- Job: the front wall of a drone's electronics bay, which also carries the camera's mounting plate.
- Datum: the wall's centre, seen from the front.
- Two hub plates, 60 mm apart, have facing grooves 1.5 mm deep. The lower is 2.3 mm wide and takes adhesive; the upper is 3 mm wide and takes sealant.
- Metal cheeks close both ends; the room between them is 134.7 mm at its narrowest.
- The camera plate, 130 x 56 mm, lies flat on the front and is held by four M3 screws at ±59, ±21 mm.
- Two screw heads, 5.7 mm across and 1.65 mm high, stand out of that plate's back at ±25, 0 mm.
- The camera's lead passes the centre.
- Load: a camera of about 90 g, with vibration. Mist outside.
- Yearly need: 60.

Grooves and cheeks set the outline: 134 mm long, and 62.6 mm high, which leaves 0.4 mm for the plates to close. Phenolic laminate 2 mm thick leaves 0.3 mm in the lower groove for adhesive. It is routed flat in one setting.

The camera plate must lie flush, so the two screw heads behind it need room. Two 10 mm holes at ±25 mm take them; the wall is thicker than the heads are high, so they don't reach the inside. A third 10 mm hole in the middle passes the lead. The camera plate covers the outer two from the front.

A 2 mm laminate is too thin for M3 threads of its own. Four 4.2 mm holes at ±59, ±21 mm take pressed-in nuts instead, with 5.9 mm of material left to the ends.

CAD program (CadQuery, mm):

```python
"""Front wall."""

import cadquery as cq

HUB_GAP = 60
THIN_T = 2
WALL_L = 134
GROOVE_DEPTH = 1.5
WALL_H = HUB_GAP + 2 * GROOVE_DEPTH - 0.4
NUT_HOLE = 4.2
CAMERA_PLATE_SCREW = (59, 21)
CAMERA_SCREW = 25
CAMERA_LEAD_D = 10


def mirrored(x, y):
    return [(sx * x, sy * y) for sx in (-1, 1) for sy in (-1, 1)]


CAMERA_SCREWS = [(-CAMERA_SCREW, 0), (CAMERA_SCREW, 0)]
FRONT_WALL_HOLES = {NUT_HOLE: mirrored(*CAMERA_PLATE_SCREW), CAMERA_LEAD_D: [(0, 0), *CAMERA_SCREWS]}


def panel(size, corner, holes):
    sheet = (
        cq.Workplane("XY")
        .box(*size, THIN_T, centered=(True, True, False))
        .edges("|Z")
        .fillet(corner)
    )
    for d, places in holes.items():
        sheet = sheet.cut(cq.Workplane("XY").pushPoints(places).circle(d / 2).extrude(THIN_T))
    return sheet


def make_front_wall():
    return panel((WALL_L, WALL_H), 1, FRONT_WALL_HOLES)


result = make_front_wall()
```
